- Guides a spring plunger that latches a folding post upright.
- Datum: the top face of the fixed socket that the plunger drops into. The block's underside may come down to 0.9 mm above it.
- Plunger, from its tip up: 16 mm diameter for 27 mm, 13 mm for 22 mm, then an 11.5 mm stem that leaves at the top, where a bar lifts it. At rest the bar's boss, 22 mm in diameter, sits on the block's top face and so holds the plunger at its height; that face must be 56.9 mm above the datum.
- At rest the tip is 11.1 mm below the datum. It must lift 13 mm and stop there.
- A compression spring, 15.8 mm outside and 35 mm long when fitted, sits on the 16 mm part.
- The block is carried on the rear face of a steel post, 28.6 mm wide; the plunger's axis is 14.3 mm behind that face.
- Side force on the plunger: 1.85 kN.
- Dust and rain. 600 a year.

The block has to be welded to the post and hold a round plunger 14.3 mm from it. Square bar of 28.6 mm puts its centre exactly there and matches the post's width, so I saw it from S235 bar, 56 mm long.

A 16.5 mm bore runs 50 mm up from below and takes plunger and spring; an 11.8 mm hole through the last 6 mm guides the stem. The depth sets the stroke: after 13 mm of lift the plunger's 13 mm shoulder meets the bore's floor, before the spring is crushed. The floor is also the spring's seat.

At rest 15 mm of the thick part stays in the bore. The side force acts in the socket, about 6.5 mm below the block, and levers the plunger against the bore's mouth and, 53 mm higher, the stem's hole. The mouth takes 1,850 x 59.5/53, about 2,080 N. The plunger stands slightly askew in its play, so I count only the lowest 3 mm: 2,080/(16 x 3), about 43 MPa, which S235 bears easily. The walls beside the bore are 6 mm thick.

The model, in CadQuery:

```python
"""Latch block, the right way up. z = 0 is its underside, 0.9 above the brief's datum, on the plunger's axis.
LATCH_V holds the heights of its two ends above the machine's deck, where the datum lies at 129.1; only their difference counts here."""

import cadquery as cq

POST_W = 28.575
LATCH_V = (130, 186)
PLUNGER_BORE, LATCH_BORE, LATCH_STEM_BORE = 16.5, 50, 11.8

result = (
    cq.Workplane("XY")
    .box(POST_W, POST_W, LATCH_V[1] - LATCH_V[0], centered=(True, True, False))
    .faces("<Z")
    .workplane()
    .cboreHole(LATCH_STEM_BORE, PLUNGER_BORE, LATCH_BORE)
)
```
